The visible face of a toy drone's camera also has to hold the camera module square behind it. It closes a snout that measures 19.2 x 14.8 mm outside with 2.5 mm corners, and 17.0 x 12.6 inside; taking the centre of the snout's mouth as datum, the module is 8 x 8 and reaches 4.5 back from the mouth, and its Ø6.1 lens barrel stands 1.0 forward of it. The lens should not be the first thing to touch the ground or a wall. One is needed per drone, 100,000 a year, and it is fitted by hand without measuring.

A plate covers the snout's whole end, so its edge runs flush with the outside and hides the joint from in front. It is 1.1 mm thick, which leaves the lens barrel 0.1 mm behind the front. The barrel looks through a Ø6.2 hole.

Behind the plate a square pocket, 8.1 mm inside and 2 deep, takes the module and keeps it square while it is glued. Ribs run on from the pocket to 16.9 x 12.5 mm overall. They slip into the snout with 0.05 mm on each side, so plate and lens centre themselves without a jig. Ribs weigh less than a solid plug. The ribs and the pocket's walls are 0.6 mm thick, about 55% of the plate. At 1.1 mm, as thick as the plate, they would be likely to leave sink marks on the visible face.

Plate, pocket and ribs all draw straight back, so a plain two-plate mould forms the piece in ABS.

The part in build123d (millimetres):

```python
"""Camera bezel. It looks along +z; the centre of the snout's mouth is at (0, 0, 11.9)."""

import functools
from build123d import *

FACE_W, FACE_H, FACE_R, SNOUT_L, EYE_D = 19.2, 14.8, 2.5, 13, 6.2
CASE = 1.1
BEZEL_RIB = 0.6  # ribs and pocket walls, thin enough not to sink the visible face
SENSOR_W = 8


def level(z):
    return Plane.XY.offset(z)


@functools.cache
def make_camera_bezel():
    back = SNOUT_L - CASE
    with BuildPart() as bezel:
        with BuildSketch(level(back)):
            RectangleRounded(FACE_W, FACE_H, FACE_R)
            Circle(EYE_D / 2, mode=Mode.SUBTRACT)
        extrude(amount=CASE)
        with BuildSketch(level(back)):  # a pocket for the module, whose ribs centre the bezel in the snout
            Rectangle(SENSOR_W + 0.1 + 2 * BEZEL_RIB, SENSOR_W + 0.1 + 2 * BEZEL_RIB)
            with GridLocations(0, 6, 1, 2):
                Rectangle(FACE_W - 2 * CASE - 0.1, BEZEL_RIB)
            Rectangle(BEZEL_RIB, FACE_H - 2 * CASE - 0.1)
            Rectangle(SENSOR_W + 0.1, SENSOR_W + 0.1, mode=Mode.SUBTRACT)
        extrude(amount=-2)
    return bezel.part


result = make_camera_bezel()
```
